- Draws oil from a compressor's sump to its cooler, about 3.9 litres a minute (estimate).
- The bearings have their own pickup, a spinning 12 mm tube on the sump's axis. Its mouth is the datum, z = 0. If oil runs short, about 0.3 litres above that mouth must be left for them. The sump's area is about 180 cm².
- Normal oil level: z = 50.
- Outlet: a level bore of 10.1 mm in the wall, axis at z = 38, from 81 to 93 mm out from the sump's axis. The last 4 mm stay free.
- The wall's inside diameter is 160 mm. A bearing hub of 60 mm diameter hangs down to z = 60.
- It goes in from below, when hub and wall are in place.
- Oil at 80 °C, under the same pressure inside and out.
- 300 are needed yearly.

The outlet in the wall lies too high: drawn from there, the cooler would get gas as soon as the oil sank by a centimetre or so. The tube carries the intake 20 mm lower.

Its mouth is centred 18 mm over the bearings' pickup. That leaves them about 180 cm² × 1.8 cm = 0.3 litres.

With equal pressure on both sides the wall carries almost nothing. Soft refrigeration tube of 10 × 0.8 mm is enough, and it brazes into the steel boss. Its 8.4 mm bore passes 65,000 mm³/s / 55 mm² = 1.2 m/s.

One 45° bend is all the shape it needs. A radius of 20 mm, twice the diameter, suits soft tube.

The outer end laps 8 mm into the boss. To fit it, the tube is raised beside the axis and pushed outward by at least 9 mm. The mouth ends 35 mm from the axis, so it clears the spinning pickup even then.

CAD program (build123d, mm):

```python
"""Sump tube. Draws the cooler's oil from well under the level, but above the shaft's pickup."""

import math
from build123d import *

DEPTH = 600
SKIN, PLATE = 1.5, 3  # panels; base and deck. All bends have an inside radius of one thickness
BASE_Z, DECK_Z = 73, 480  # upper faces
FRONT_Y = -DEPTH / 2
POST_Y = DEPTH / 2 - 2 * SKIN
PEEP_Y = (105, 200)
PEEP_Z = 150
MIDDLE_X = -45
ROW_PITCH = 89
TOP_ROW = 430
THIRD_ROW = 282
SUPPLY_X, HIGH_GAUGE_X, LOW_GAUGE_X, RETURN_X = (MIDDLE_X + k * ROW_PITCH for k in (-2, -1, 1, 2))
SIZE_8 = dict(thread=25.4, pitch=1.27, out=26.5, nose=21, bore=10, hexagon=28.6, nut=30.2, back=25, tube=12, chamber=19, lift=7, keeper=(42, 56))  # self-sealing coupling size 8, 1-20 UNEF
SIZE_4 = dict(thread=15.88, pitch=1.411, out=19.5, nose=13, bore=4, hexagon=19, nut=19, back=22, tube=6, chamber=10, lift=4, keeper=(32, 46))  # size 4, 5/8-18 UNF
FACE_SLEEVE_LONG = 13
GAUGE_DEEP = 28
CAPSULE_X, CAPSULE_Y = 135, PEEP_Y[0]
SHELL_D = 170
SEAT_D = 160
DISCHARGE_Z = 345
SUMP_Z = 138
SUMP_TUBE_R = 35
SUMP_TUBE_DROP = 20
BOSS_LONG = 18
BASE_CIRCLE = 3
WRAP_START = 150
WRAP_TURN = 60
INJECTION_ANGLE = 480
INLET_R = 48.5
INLET_ANGLE = 135
STUB_TOP = 575
FILL_ANGLE, FILL_D = 45, 8
VESSEL_D = 114.3
VESSEL_LONG = 260
VESSEL_FOOT = 10
HEAD_T = 22
VESSEL_Z = BASE_Z + VESSEL_FOOT
HEAD_Z = VESSEL_Z + VESSEL_LONG
HEAD_TOP = HEAD_Z + HEAD_T
PORT_R = 38
SEPARATOR, SURGE, ADSORBER = (-210, 140), (MIDDLE_X, 140), (SUPPLY_X, -135)
SOCKET = 10
SEPARATOR_PORTS = {"bypass": (0, 12), "unloader": (45, 6), "gauge": (180, 6), "outlet": (270, 12)}  # angle, spigot
SURGE_PORTS = {"unloader": (135, 6), "bypass": (180, 8), "drain": (225, 12), "gauge": (270, 6), "return": (315, 12)}
DRAIN_ANGLE = 315
HEAD_STUB_H = 15
DIP_TOP = HEAD_TOP + HEAD_STUB_H
ADSORBER_INLET_Z = 100
VALVE_RUN_Z, VALVE_LONG = 400, 64
SUPPLY_RUN_Z = DECK_Z - PLATE - (SUMP_Z - BASE_Z)  # it hangs on a pillar like those under the oil pipes
BYPASS_FLATS = 28
BYPASS_PORT_Z = 26
BYPASS_SOCKET = 5
STRAINER = (-50, 245)
STRAINER_Z = 185
STRAINER_LONG = 130
ORIFICE_LONG = 34
OIL_CHECK_Z = STRAINER_Z + STRAINER_LONG + ORIFICE_LONG - 2 * SOCKET
OIL_CHECK_LONG = 70
GAS_CHECK_LONG = 126
TUBE_WALL = {3: 0.8, 6: 0.8, 8: 0.8, 10: 0.8, 12: 0.9, 16: 1.2}  # copper; bends have a radius of two diameters
STEEL_PIPES = {"Hot gas pipe": 0.9, "Hot oil pipe": 0.9, "Oil fill pipe": 2}  # their walls; they bear the capsule's kick at the start, or a spanner
TUBE_PITCH = 32
TUBES = 16
ROWS = 4
GAS_PASSES = [(0, 7, 0)]  # row, first and last tube; in air of 30 C the gas leaves at 34 C
OIL_PASSES = [  # three circuits against the air, with a turbulator in each tube; the oil leaves 13 to 18 K over the air, and loses 2.3 bar
    [(3, 0, 5), (2, 5, 0), (1, 0, 5)],
    [(3, 6, 7), (2, 7, 6), (1, 6, 7), (0, 8, 15), (1, 15, 10)],
    [(3, 8, 15), (2, 15, 8), (1, 8, 9)],
]
ROW_STEP = TUBE_PITCH * math.cos(math.radians(30))
FAN_Z, COIL_X = 750, -222
GAS_ROW_X, COIL_H = COIL_X + (ROWS - 1) * ROW_STEP / 2, TUBES * TUBE_PITCH
COIL_Z = FAN_Z - COIL_H / 2
TUBE_END_Y, TUBE_LAP = 240, 8
HEADER_Y = 280
HEADER_END = 22
HEADER_COLLAR = 5
RISER_X, SUCTION_TOP, SUCTION_LOOP_Y, INJECTION_TOP, LOOP_RISE = -108, 560, 230, 540, 75  # the loops follow the capsule to its stops at under 50 MPa
CLIP_T = 0.8  # thickness of the band
CLIP_LINER = 1.5  # thickness of the rubber under the band


def polar(r, angle, about=(0, 0)):
    return about[0] + r * math.cos(math.radians(angle)), about[1] + r * math.sin(math.radians(angle))


def involute(angle, aside=0.0):
    """A point of the scroll's middle line, or so far outside it."""
    turn, string = math.radians(angle + WRAP_TURN), BASE_CIRCLE * math.radians(angle) + aside
    return BASE_CIRCLE * math.cos(turn) + string * math.sin(turn), BASE_CIRCLE * math.sin(turn) - string * math.cos(turn)


def coil_tube(row, k):
    """x and z of a cooler tube, counted from below; row 0 meets the air first."""
    return GAS_ROW_X - row * ROW_STEP, COIL_Z + TUBE_PITCH * (0.25 + 0.5 * (row % 2) + k)


def circuit(passes):
    """Row and number of each tube, in the direction of flow."""
    return [(row, k) for row, start, end in passes for k in (range(start, end + 1) if end > start else range(start, end - 1, -1))]


def clip_rise(d):
    """From the face that a clip is screwed to, to its pipe's axis."""
    return d / 2 + CLIP_LINER + CLIP_T


CAPSULE = (CAPSULE_X, CAPSULE_Y)
INLET, INJECTION = polar(INLET_R, INLET_ANGLE), involute(INJECTION_ANGLE)
INLET_AT, INJECTION_AT, OUTLET_AT = ((CAPSULE_X + x, CAPSULE_Y + y) for x, y in (INLET, INJECTION, involute(WRAP_START)))
PIPE_Y = POST_Y - PLATE - clip_rise(12)  # the plane of the cooler's gas pipes
HIGH = {name: polar(PORT_R, angle, SEPARATOR) for name, (angle, _) in SEPARATOR_PORTS.items()} | {"drain": polar(PORT_R, DRAIN_ANGLE, SEPARATOR)}
LOW = {name: polar(PORT_R, angle, SURGE) for name, (angle, _) in SURGE_PORTS.items()}
VALVE_X = (SEPARATOR[0] + SURGE[0]) / 2
ELBOW_X = VALVE_X - VALVE_LONG / 2 + SOCKET
IN_HEAD, HEAD_MID, STUB_NECK = HEAD_TOP - SOCKET, HEAD_Z + HEAD_T / 2, HEAD_STUB_H - SOCKET
IN_STUB, ON_STUB = HEAD_TOP + STUB_NECK, HEAD_TOP + HEAD_STUB_H
PANEL_BACK = FRONT_Y + SKIN
IN_SLEEVE = FACE_SLEEVE_LONG - SOCKET  # a pipe ends so far behind its coupling
IN_COUPLING = PANEL_BACK + SIZE_8["back"] + IN_SLEEVE
IN_GAUGE = FRONT_Y + GAUGE_DEEP + 18
IN_BOSS = CAPSULE_Y + SHELL_D / 2 + BOSS_LONG - SOCKET
ON_TUBE = TUBE_END_Y - TUBE_LAP
UNION_X, UNION_Y, UNION_LONG = HIGH_GAUGE_X, ADSORBER[1] + 39, 61  # the adsorber's inlet coupling
FILL_END = (CAPSULE_X + 130, PEEP_Y[1], PEEP_Z)
GAS_CIRCUIT, OIL_CIRCUITS = circuit(GAS_PASSES), [circuit(passes) for passes in OIL_PASSES]
HEADERS = {"Inlet header": [tubes[0] for tubes in OIL_CIRCUITS], "Outlet header": sorted(tubes[-1] for tubes in OIL_CIRCUITS)}  # their tubes, from below
(_, GAS_IN_Z), (_, GAS_OUT_Z) = coil_tube(*GAS_CIRCUIT[0]), coil_tube(*GAS_CIRCUIT[-1])
(OIL_IN_X, OIL_IN_Z), (OIL_OUT_X, OIL_OUT_Z) = (coil_tube(*tubes[0]) for tubes in HEADERS.values())
IN_HEADER = HEADER_END + HEADER_COLLAR - SOCKET  # a pipe ends so far under the lower nipple
PIPES = {  # outside diameter and the corners of the middle line, in the direction of flow
    "Return pipe": (12, [(RETURN_X, IN_COUPLING + GAS_CHECK_LONG - SOCKET, TOP_ROW), (RETURN_X, -60, TOP_ROW), (LOW["return"][0], -60, TOP_ROW), (*LOW["return"], TOP_ROW), (*LOW["return"], IN_STUB)]),
    "Suction pipe": (16, [(*SURGE, DIP_TOP - SOCKET), (*SURGE, SUCTION_TOP), (SURGE[0], SUCTION_LOOP_Y, SUCTION_TOP), (INLET_AT[0], SUCTION_LOOP_Y, SUCTION_TOP + LOOP_RISE), (*INLET_AT, SUCTION_TOP + LOOP_RISE), (*INLET_AT, STUB_TOP - SOCKET)]),
    "Hot gas pipe": (12, [(CAPSULE_X, IN_BOSS, DISCHARGE_Z), (CAPSULE_X, PIPE_Y, DISCHARGE_Z), (RISER_X, PIPE_Y, DISCHARGE_Z), (RISER_X, PIPE_Y, GAS_IN_Z), (GAS_ROW_X, PIPE_Y, GAS_IN_Z), (GAS_ROW_X, ON_TUBE, GAS_IN_Z)]),
    "Cool gas pipe": (12, [(GAS_ROW_X, ON_TUBE, GAS_OUT_Z), (GAS_ROW_X, PIPE_Y, GAS_OUT_Z), (SEPARATOR[0], TUBE_END_Y, HEAD_MID), (*polar(VESSEL_D / 2 + STUB_NECK, 90, SEPARATOR), HEAD_MID)]),
    "Transfer pipe": (12, [(*HIGH["outlet"], IN_STUB), (*HIGH["outlet"], SUPPLY_RUN_Z), (UNION_X, 60, SUPPLY_RUN_Z), (UNION_X, -220, SUPPLY_RUN_Z), (UNION_X, -220, ADSORBER_INLET_Z), (UNION_X, UNION_Y - UNION_LONG - IN_SLEEVE, ADSORBER_INLET_Z)]),
    "Adsorber inlet pipe": (12, [(UNION_X, UNION_Y + SIZE_8["back"] + IN_SLEEVE, ADSORBER_INLET_Z), (UNION_X, -8, ADSORBER_INLET_Z), (SUPPLY_X, -8, ADSORBER_INLET_Z), (SUPPLY_X, ADSORBER[1] + VESSEL_D / 2 + BOSS_LONG - SOCKET, ADSORBER_INLET_Z)]),
    "Supply pipe": (12, [(*ADSORBER, IN_HEAD), (*ADSORBER, TOP_ROW), (SUPPLY_X, IN_COUPLING, TOP_ROW)]),
    "Hot oil pipe": (12, [(CAPSULE_X, IN_BOSS, SUMP_Z), (CAPSULE_X, HEADER_Y, SUMP_Z), (OIL_IN_X, HEADER_Y, SUMP_Z), (OIL_IN_X, HEADER_Y, OIL_IN_Z - IN_HEADER)]),
    "Cool oil pipe": (12, [(OIL_OUT_X, HEADER_Y, OIL_OUT_Z - IN_HEADER), (OIL_OUT_X, HEADER_Y, HEAD_Z), (OIL_OUT_X, STRAINER[1], SUMP_Z), (*STRAINER, SUMP_Z), (*STRAINER, STRAINER_Z + SOCKET)]),
    "Injection pipe": (8, [(*STRAINER, OIL_CHECK_Z + OIL_CHECK_LONG - SOCKET), (*STRAINER, INJECTION_TOP), (INJECTION_AT[0], STRAINER[1], INJECTION_TOP + LOOP_RISE), (*INJECTION_AT, INJECTION_TOP + LOOP_RISE), (*INJECTION_AT, STUB_TOP - SOCKET)]),
    "Bypass pipe": (8, [(*polar(BYPASS_FLATS / 2 - BYPASS_SOCKET, 0, HIGH["bypass"]), ON_STUB + BYPASS_PORT_Z), (*LOW["bypass"], ON_STUB + BYPASS_PORT_Z), (*LOW["bypass"], IN_STUB)]),
    "Drain pipe": (6, [(*HIGH["drain"], VESSEL_Z + 3), (*HIGH["drain"], ON_STUB + BYPASS_PORT_Z), (*polar(BYPASS_FLATS / 2 - BYPASS_SOCKET, 180, LOW["drain"]), ON_STUB + BYPASS_PORT_Z)]),
    "Valve elbow": (6, [(*HIGH["unloader"], IN_STUB), (*HIGH["unloader"], VALVE_RUN_Z), (ELBOW_X, HIGH["unloader"][1], VALVE_RUN_Z)]),
    "Charge pipe": (6, [(MIDDLE_X, PANEL_BACK + SIZE_4["back"] + IN_SLEEVE, THIRD_ROW), (MIDDLE_X, 20, THIRD_ROW), (MIDDLE_X, 20, HEAD_MID), (MIDDLE_X, SURGE[1] - VESSEL_D / 2 - STUB_NECK, HEAD_MID)]),
    "High gauge line": (3, [(*HIGH["gauge"], IN_STUB), (*HIGH["gauge"], TOP_ROW), (HIGH["gauge"][0], 50, TOP_ROW), (HIGH_GAUGE_X, 50, TOP_ROW), (HIGH_GAUGE_X, IN_GAUGE, TOP_ROW)]),
    "Low gauge line": (3, [(*LOW["gauge"], IN_STUB), (*LOW["gauge"], TOP_ROW), (MIDDLE_X, -130, TOP_ROW), (LOW_GAUGE_X, -130, TOP_ROW), (LOW_GAUGE_X, IN_GAUGE, TOP_ROW)]),
    "Oil fill pipe": (FILL_D, [FILL_END, (CAPSULE_X + (PEEP_Y[1] - CAPSULE_Y) / math.tan(math.radians(FILL_ANGLE)), PEEP_Y[1], PEEP_Z), (*polar(SEAT_D / 2 + 0.3, FILL_ANGLE, CAPSULE), PEEP_Z)]),
    "Sump tube": (10, [(CAPSULE_X, CAPSULE_Y + SUMP_TUBE_R, SUMP_Z - SUMP_TUBE_DROP), (CAPSULE_X, CAPSULE_Y + SUMP_TUBE_R + SUMP_TUBE_DROP, SUMP_Z), (CAPSULE_X, IN_BOSS - 4, SUMP_Z)]),
}


def bent_tube(d, corners, radius, wall=None):
    """Tube along straights and bends, with its origin at the first end."""
    points = [Vector(p) - Vector(corners[0]) for p in corners]
    with BuildPart() as tube:
        with BuildLine() as path:
            last = points[0]
            for before, corner, after in zip(points, points[1:], points[2:]):
                come, go = (corner - before).normalized(), (after - corner).normalized()
                back = radius * math.tan(math.radians(come.get_angle(go)) / 2)
                if (corner - come * back - last).length > 0.001:
                    Line(last, corner - come * back)
                last = corner + go * back
                TangentArc(corner - come * back, last, tangent=come)
            Line(last, points[-1])
        with BuildSketch(Plane(points[0], z_dir=points[1])):
            Circle(d / 2)
            Circle(d / 2 - (wall or TUBE_WALL[d]), mode=Mode.SUBTRACT)
        sweep(path=path.wire())
    return tube.part


def bend_radius(d):
    return max(2 * d, 10)


name = "Sump tube"

d, corners = PIPES[name]

result = bent_tube(d, corners, bend_radius(d), STEEL_PIPES.get(name))
```
